On the left side of a benchtop dispensing robot, four 50 ml reagent tubes hang by their caps, each in a 30.5 mm hole, with more than 36 mm between centres; a full tube weighs 0.7 N. Their bracket goes up against the flat underside of the row of docks, which has two M4 threads: the front one is the datum, and the other lies 21.6 mm to the left and 59.9 mm to the rear. The tubes must stand outside the docks' rounded ends, of 13 mm radius about the points (left, rear) -28.7, -15.5; -6.2, 1.0; 11.3, 25.5 and 15.8, 57.5 mm, and nothing may reach more than 85 mm to the left; the bracket is wiped with 70% ethanol, may catch drips of dilute bleach, and is needed 300 times a year.

The docks' ends lie roughly on a curve, so I set the four holes on an arc of 84 mm radius outside them. Steps of 26° give a pitch of 2 x 84 x sin 13° = 37.8 mm, which leaves 7.3 mm between holes and at least 4.6 mm from a hole to a dock.

The load is small: 4 x 0.7 = 2.8 N, about 30 mm outside the line of the two screws, or 84 N mm. If one lug took all of it at its 4.5 mm screw hole, the stress would be 84 / (5.5 x 5²/6) = 3.7 MPa. So 5 mm plate is enough, with 40 mm wide rings and two 10 mm lugs that reach back under the docks.

At 300 a year the outline is milled from aluminium plate, with 6 mm radii in the inside corners for the cutter. The top edges, also those of the tube holes, are bevelled by 0.6 mm. Polished nickel plate keeps bleach off the aluminium and wipes clean.

The model, in CadQuery:

```python
"""Left tube holder.

x runs to the right and y to the rear from the middle of the robot's housing, so the datum,
the front screw, is at (-112.2, -27.5). z = 0 is the underside; the top goes against the docks.
Each dock lies along the robot's forearm as it stands there, so the arm's linkage gives its angle.
"""

from math import acos, atan2, cos, degrees, dist, radians, sin
import cadquery as cq

SIDES = (-1, 1)
CLEAR = {1.6: 1.8, 2: 2.4, 2.5: 2.9, 3: 3.4, 4: 4.5, 5: 5.5}
BEVEL = 0.6  # on polished edges


def polar(centre, radius, angle):
    return centre[0] + radius * cos(radians(angle)), centre[1] + radius * sin(radians(angle))


def bearing_to(start, end):
    return degrees(atan2(end[1] - start[1], end[0] - start[0]))


def local(frame, x, y):
    """A point given in a frame (x, y, angle)."""
    return polar(polar(frame, x, frame[2]), y, frame[2] + 90)


SHOULDER_X = 15.5
SHOULDER_Y = 38
UPPER = 64
FORE = 84
SHOULDERS = {side: (side * SHOULDER_X, SHOULDER_Y) for side in SIDES}


def linkage(side, wrist):
    """The directions of one upper arm and its forearm for a place of the wrist, and their elbow."""
    shoulder = SHOULDERS[side]
    reach = dist(shoulder, wrist)
    upper = bearing_to(shoulder, wrist) + side * degrees(acos((UPPER ** 2 + reach ** 2 - FORE ** 2) / (2 * UPPER * reach)))
    elbow = polar(shoulder, UPPER, upper)
    return upper % 360 if side < 0 else (upper + 180) % 360 - 180, bearing_to(elbow, wrist), elbow


DOCKS = [(*nose, linkage(-1, nose)[1]) for nose in [(-83.5, -43), (-106, -26.5), (-123.5, -2), (-128, 30)]]
HOLDER_T = 5
HOLDER_SCREWS = [local(DOCKS[k], 3, -5.5) for k in (1, 3)]
RING_D, RING_R, RING_CENTRE, RING_ARC, RING_ANGLES = 30.5, 20, (-79, 9), 84, [167 + 26 * k for k in range(4)]  # tube 50 holes
RINGS = [polar(RING_CENTRE, RING_ARC, angle) for angle in reversed(RING_ANGLES)]

first, last = RING_ANGLES[0], RING_ANGLES[-1]
middle = (first + last) / 2
inner, outer = RING_ARC - RING_R, RING_ARC + RING_R

# curved slot around the rings
blank = (
    cq.Workplane("XY")
    .moveTo(*polar(RING_CENTRE, outer, first))
    .threePointArc(polar(RING_CENTRE, outer, middle), polar(RING_CENTRE, outer, last))
    .threePointArc(polar(RINGS[0], RING_R, last + 90), polar(RING_CENTRE, inner, last))
    .threePointArc(polar(RING_CENTRE, inner, middle), polar(RING_CENTRE, inner, first))
    .threePointArc(polar(RINGS[-1], RING_R, first - 90), polar(RING_CENTRE, outer, first))
    .close()
    .extrude(HOLDER_T)
)

# arms to the screws
for ring, screw in zip((RINGS[0], RINGS[-1]), HOLDER_SCREWS):
    arm = (
        cq.Workplane("XY")
        .center((ring[0] + screw[0]) / 2, (ring[1] + screw[1]) / 2)
        .slot2D(dist(ring, screw) + 10, 10, bearing_to(ring, screw))
        .extrude(HOLDER_T)
    )
    blank = blank.union(arm)

# the outline with its inside corners rounded
holder = (
    blank.faces("<Z").wires().toPending()
    .offset2D(6)
    .offset2D(-6)
    .extrude(HOLDER_T, combine=False)
)

holder = (
    holder.faces(">Z").workplane(origin=(0, 0, 0))
    .pushPoints(RINGS)
    .hole(RING_D)
)
holder = holder.faces(">Z").edges().chamfer(BEVEL)
holder = (
    holder.faces(">Z").workplane(origin=(0, 0, 0))
    .pushPoints(HOLDER_SCREWS)
    .hole(CLEAR[4])
)

result = holder
```
